A lid is needed for the electronics box at the foot of a robot's arm. The box's rim is 120 mm wide, 86 mm from front to back and 7 mm thick. From its centre, M3 threads 8 mm deep lie at 56.5 mm to each side and 37 mm to front and rear, and one more in the middle of the rear edge at 39.5 mm. A soft sponge gasket, 2 mm thick, lies on the rim, 1.4 mm in from the outer edge, and should stay squeezed by about a third. The robot works in rain and water jets, and the lid comes off for service. Thirty a year are wanted.

The gasket decides the shape. A recess 1.3 mm deep takes the 2 mm sponge and squeezes it by 35%. An edge 1.2 mm wide round the recess lands on the box's rim, so tightening the screws further can't crush the sponge.

The front edge has no screw between its corners, a span of 113 mm. There the sponge tries to lift the lid, so I make the border 7 mm wide and 10 mm high; stiffness grows with the cube of the height. Inside the border the lid is hollowed to a 2 mm top.

At this volume a mould makes no sense, and the load is small, so the lid is printed from PA12 powder and painted. Five 3.4 mm holes go straight through the border. The top edges have a 1 mm chamfer.

The model, in FreeCAD:

```python
"""Box lid. It lies on the box's rim at z = 0; the rim's centre is at x = 0, y = 112, and the rear is towards +y."""

import FreeCAD as App
import Part
from FreeCAD import Vector

CLEAR = {2: 2.4, 2.5: 2.9, 3: 3.4, 4: 4.5, 5: 5.5}
BOX_X = 60
BOX_Y = (69, 155)
BOX_WALL = 7
LID_H = 10
BOTH = (-1, 1)


def four(x, y):
    return [(i * x, j * y) for i in BOTH for j in BOTH]


BOX_MID = sum(BOX_Y) / 2
LID_SCREWS = [(x, BOX_MID + y) for x, y in [*four(BOX_X - 3.5, 37), (0, (BOX_Y[1] - BOX_Y[0]) / 2 - 3.5)]]

LID_RECESS = 1.3


def box_plan(inset, radius, height):
    """The box's outline, moved inwards and with rounded corners, as a solid from z = 0 up."""
    block = Part.makeBox(
        2 * (BOX_X - inset),
        BOX_Y[1] - BOX_Y[0] - 2 * inset,
        height,
        Vector(inset - BOX_X, BOX_Y[0] + inset, 0),
    )
    return block.makeFillet(radius, [e for e in block.Edges if e.BoundBox.ZLength > height / 2])


lid = box_plan(0, 2, LID_H)
lid = lid.makeChamfer(1, [e for e in lid.Edges if e.CenterOfMass.z > LID_H - 0.01])
lid = lid.cut(box_plan(1.2, 1, LID_RECESS))
lid = lid.cut(box_plan(BOX_WALL, 6, LID_H - 2))
for x, y in LID_SCREWS:
    lid = lid.cut(Part.makeCylinder(CLEAR[3] / 2, LID_H, Vector(x, y, 0)))

result = lid
Part.show(result)
```
